- The wall of a plate centrifuge's bowl. It must hold the rotor if that bursts at 5,500 rpm, with about 12.4 kJ in all, to IEC 61010-2-020.
- Datum: the worktop's upper face, on the spindle's axis. The worktop is 12 mm thick, with a 408 mm hole round the bowl. The bowl stands on rubber and needs 6 mm of play there.
- Two more fixed neighbours need the same play. Behind the bowl, the face of a frame rail lies 202 mm from the axis, from -52 to -12 mm. To its right, the corner of the arm's base plate comes to 200.4 mm from the axis, from 86 to 100 mm.
- The rotor sweeps a radius of 180 mm at speed, where it needs 8 mm of clearance, and about 185 mm as its buckets swing up.
- A floor disc, 378 mm across, joins it from -47 to -37 mm, and an inner rim of the same diameter from 116 to 130 mm. A lid plate lies on the rim, up to 135 mm.
- About 150 m³/h of cooling air must leave through it, below the worktop.
- Spilt salt buffer.
- 40 a year.

Between the rotor's clearance and the hole in the worktop there is room for a wall of 8 mm: 378 mm inside, 394 outside, with 9 mm to the rotor at speed, nearly 4 as it swings up, and 7 to the worktop. It runs from -47 to 135 mm, so floor and lid plate both lie inside it and cannot be driven off sideways.

On the brief's axis, it misses its 6 mm of play twice: it stands 3.4 mm from the arm's base plate and 5 mm from the rail behind. A thinner wall is no answer. So the designers of the worktop and of the bed that carries the bowl are asked to move their holes for it, and with them the bowl's axis, 4 mm to the left and 2 mm forward. That leaves 7.8 mm to the arm's plate, 7 to the rail behind and 11 to the frame rail on the left. The ring is drawn round its own axis, so its shape stays the same.

The steel must stretch before it tears, so it is S235. The whole ring at 10 % strain would take about 1.75 million mm³ x 235 MPa x 0.1 = 41 kJ. A fragment loads only part of it, so a burst test must decide.

At 40 a year it is a laser-cut strip, rolled and welded shut. The air leaves by 28 holes of 10 mm, 5° apart, with their upper edges 8 mm below the worktop. Their 2,200 mm² give about 19 m/s. They are drilled in a jig after rolling, which would distort them. Powder coating keeps buffer off.

CAD program (FreeCAD, mm):

```python
"""Guard ring."""

import FreeCAD as App
import Part
from FreeCAD import Vector

RIGHT = Vector(1, 0, 0)
UP = Vector(0, 0, 1)

GUARD_R = 197
GUARD_T = 8
BOWL_Z = (-37, 130)
BOWL_FLOOR_T = 10
BOWL_TOP_T = 5
BOWL_UNDER = BOWL_Z[0] - BOWL_FLOOR_T
BOWL_R = GUARD_R - GUARD_T
LID_Z = (BOWL_Z[1] + BOWL_TOP_T, 170)
GUARD_Z = (BOWL_UNDER, LID_Z[0])
OUTLET_D, OUTLETS = 10, [App.Rotation(UP, -160 + 5 * k) for k in range(28)]

height = GUARD_Z[1] - GUARD_Z[0]
base = Vector(0, 0, GUARD_Z[0])
part = Part.makeCylinder(GUARD_R, height, base)
part = part.cut(Part.makeCylinder(BOWL_R, height, base))

start = Vector(BOWL_R - 1, 0, BOWL_Z[0] + 12)
outlets = [
    Part.makeCylinder(OUTLET_D / 2, GUARD_T + 2, turn.multVec(start), turn.multVec(RIGHT))
    for turn in OUTLETS
]
part = part.cut(outlets)

result = part
Part.show(result)
```
